The middle electrode plate of a wafer boat plugs into a slotted connector at its right end. Origin: on the lower edge, below the middle tie rods, x along, y up.

The slot is 2.2 ± 0.01 mm wide, open from x = 548 to its floor at 572, over y = 0 to 33. It must slide on by hand with at most 0.04 mm of play, which its clamp then closes. An 8 mm rod crosses it at x = 556.5, y = 10; another passes at 577.5.

At the left, rods at x = −556.5 and −577.5, y = 10, clamp the plate between blocks at x = −548 to −586, y = 0 to 33.

Both faces carry six 156 mm wafers, back to back, at x = ±85, ±255, ±425, y = 96, turned 2.5° clockwise. Their pressed 9 mm pins stand at (−81.8, −38), (−38, −81.8), (81.8, 38) on the turned axes. Tie rods, 6 mm: x = 0, ±170, ±340, ±510, y = 14 and 186. Keep it light; 1,000 a year.

The connector decides the right end. The plate is 2.3 mm graphite, too thick for a 2.2 mm slot, so the last 19 mm of the tab is ground to 2.18 ± 0.01 mm, 0.06 mm off each face. Play is then 0 to 0.04 mm. Grinding starts 2 mm outside the slot's mouth, so the step stays clear of it.

This tab ends at x = 565. It cannot touch the slot's floor 7 mm further on, and still has 17 × 33 mm inside the slot. It needs one 8.4 mm rod hole, as the outer rod passes beyond its end. The left tab keeps full thickness and runs to x = −586, with two holes.

The rest is routed from a skimmed slice. Six 140 mm windows save about 0.48 kg and leave 8 mm under each wafer's edge.

The part in build123d (millimetres):

```python
"""Centre plate."""

from build123d import *

PLATE_T = 2.3
BODY_END, PLATE_H, CORNER_R = 520, 192, 6
TAB_END, TAB_R = 586, 25
SHORT_END = 565  # the right tab stops 7 short of the slot's floor
POCKETS, POCKET_PITCH, TILT = 6, 170, 2.5
WINDOW, WINDOW_R = 140, 20  # cut through the inner plates
RECESS, RIM_SLOPE = 1, 45  # only for a closed plate; not used here
TIE_ROWS = 14, 186
WAFER = 156
PIN_HOLE, PIN_OFFSET = 9, 38
NECK_D = 7.6
BAR_W = 38
BAR_H = 33
BAR_X = TAB_END - BAR_W / 2
ROD_SPAN, ROD_IN = 21, 10
ROD_X = INNER_X, OUTER_X = BAR_X - ROD_SPAN / 2, BAR_X + ROD_SPAN / 2
LOWER = ROD_IN
SLOT_W = 2.2
SHORT_T, GROUND_L = SLOT_W - 0.02, 19  # the rods can draw the slot in by 0.06, and so shut it on the short tab
TIE_HOLE = 6.3
ROD_HOLE = 8.4
POCKET_AT = [Pos((n - (POCKETS - 1) / 2) * POCKET_PITCH, PLATE_H / 2) * Rot(Z=-TILT) for n in range(POCKETS)]
TIE_AT = [((n - POCKETS / 2) * POCKET_PITCH, y) for y in TIE_ROWS for n in range(POCKETS + 1)]
SEAT = (WAFER + NECK_D) / 2
PIN_AT = [at * Pos(*pin) for at in POCKET_AT for pin in ((-SEAT, -PIN_OFFSET), (-PIN_OFFSET, -SEAT), (SEAT, PIN_OFFSET))]
TOP = [(BODY_END, PLATE_H, CORNER_R)]
LOW_TAB = [(TAB_END, 0, 0), (TAB_END, BAR_H, 0), (BODY_END, BAR_H, TAB_R)] + TOP
SHORT_TAB = [(SHORT_END, 0, 0), (SHORT_END, BAR_H, 0), (BODY_END, BAR_H, TAB_R)] + TOP


def plate(left, right, rod_y, recessed=0):
    """With windows, or closed and recessed on its front (1) or rear (-1) face."""
    corners = right + [(-x, y, r) for x, y, r in reversed(left)]
    with BuildPart() as part:
        with BuildSketch() as outline:
            Polygon(*[(x, y) for x, y, _ in corners], align=None)
            for x, y, r in corners:
                if r:
                    fillet(outline.vertices().sort_by_distance((x, y, 0))[0], r)
            with Locations(*TIE_AT):
                Circle(TIE_HOLE / 2, mode=Mode.SUBTRACT)
            with Locations(*PIN_AT):
                Circle(PIN_HOLE / 2, mode=Mode.SUBTRACT)
            with Locations(*[(end * x, rod_y) for end in (-1, 1) for x in ROD_X]):
                Circle(ROD_HOLE / 2, mode=Mode.SUBTRACT)
        extrude(amount=PLATE_T / 2, both=True)
        with BuildSketch(Plane.XY.offset(recessed * PLATE_T / 2)):
            with Locations(*POCKET_AT):
                RectangleRounded(WINDOW, WINDOW, WINDOW_R)
        depth, taper = (RECESS, RIM_SLOPE) if recessed else (PLATE_T, 0)
        extrude(amount=depth, both=True, taper=taper, mode=Mode.SUBTRACT)
    return part.part


with BuildPart() as part:
    add(plate(LOW_TAB, SHORT_TAB, LOWER))
    with Locations(*[(SHORT_END - GROUND_L / 2, BAR_H / 2, side * PLATE_T / 2) for side in (-1, 1)]):
        Box(GROUND_L, BAR_H, PLATE_T - SHORT_T, mode=Mode.SUBTRACT)

result = part.part
```
